Please design the screw that shuts a brake caliper's bleed port and lets a fitter drain air through it.

The port is threaded M10 x 1. Measured down from its face, the thread is 12 mm deep. The 9 mm tapping hole below ends in a 118° cone, which runs into a 3 mm drilling at 17 mm depth. Behind that is glycol brake fluid at 100 bar, 150 at proof.

Half a turn must open it. Air and fluid then leave through a hose of 7 mm bore pushed onto the screw's outer end. Garages use an 11 mm ring spanner, which has to pass over that end. The port sits in road spray, and the screw must still turn after years. One per caliper, 100,000 a year.

Sealing on a cone avoids any washer. The tip is a 90° cone against the port's 118° one, so it touches only along the rim of the 3 mm drilling. That narrow line seals easily, and at 150 bar the fluid lifts it with just 106 N (7.07 mm² x 15 MPa).

Half a turn raises the tip 0.5 mm. Fluid passes the cone, enters a 2 mm cross hole 4.6 mm from the tip, and leaves up a 3 mm bore. About 10 mm of thread is engaged when shut.

The hexagon is 11 mm, so the whole screw is turned from 11 mm hexagon bar in free-cutting steel, drilled and zinc plated. A relief 8.6 mm in diameter ends the thread below the head. The nipple swells to 8 mm to grip the hose, and stays small enough for the spanner to pass.

Left open between bleedings, the bore would let spray run down it and out through the cross hole to the thread, where rust would seize the screw. Each screw therefore gets a bought EPDM rubber cap, which snaps over the 8 mm swelling and grips the 6 mm neck behind it. The fitter pulls it off to bleed the brake and presses it back on afterwards.

CAD program (OpenSCAD, mm):

```openscad
/*
Bleed screw. Its cone shuts the caliper's drilling; half a turn lets air through the cross hole and up the stem.

Z runs outward from the screw's tip. With the screw shut, the port's face lies at Z = 17.8.
*/

$fn = 96;

PORT_D = 10;
BLEED_HOLE_D = 3;
BLEED_L = 36.5;
BLEED_AF = 11;
BLEED_CONE_Z = 0.8;
BLEED_CROSS_Z = 4.6;
BLEED_CROSS_D = 2;
BLEED_CONE = [[BLEED_HOLE_D / 2 - BLEED_CONE_Z, 0], [3.6, 2.9], [3.6, 6.2], [PORT_D / 2, 7.6]];
BLEED_RELIEF_D = 8.6;
BLEED_RELIEF = [20, 21.5];
BLEED_GROOVE = [[PORT_D / 2, BLEED_RELIEF[0]], [BLEED_RELIEF_D / 2, BLEED_RELIEF[0]], [BLEED_RELIEF_D / 2, BLEED_RELIEF[1]]];
BLEED_SHOULDER = [[BLEED_AF / 2, BLEED_RELIEF[1]], [6.4, 22]];
BLEED_NIPPLE = [[6.4, 26.5], [5.2, 27.2], [4.4, 27.2], [3, 30.5], [3, 32], [4, 33], [4, 34.5], [2.8, BLEED_L]];  // holds the hose, and between bleedings a rubber cap

// The length of a drill's point.
function point(d, angle = 118) = d / 2 / tan(angle / 2);

bore_end = BLEED_CROSS_Z - 0.5;
BLEED_BORE = [[BLEED_HOLE_D / 2, BLEED_L], [BLEED_HOLE_D / 2, bore_end], [0, bore_end - point(BLEED_HOLE_D)]];

module hexagon() {
    cylinder(d = BLEED_AF / cos(30), h = BLEED_L, $fn = 6);
}

module cross_hole() {
    translate([0, 0, BLEED_CROSS_Z])
        rotate([90, 0, 0])
            cylinder(d = BLEED_CROSS_D, h = PORT_D, center = true);
}

difference() {
    intersection() {
        rotate_extrude()
            polygon(concat([[0, 0]], BLEED_CONE, BLEED_GROOVE, BLEED_SHOULDER, BLEED_NIPPLE, BLEED_BORE));
        hexagon();
    }
    cross_hole();
}
```
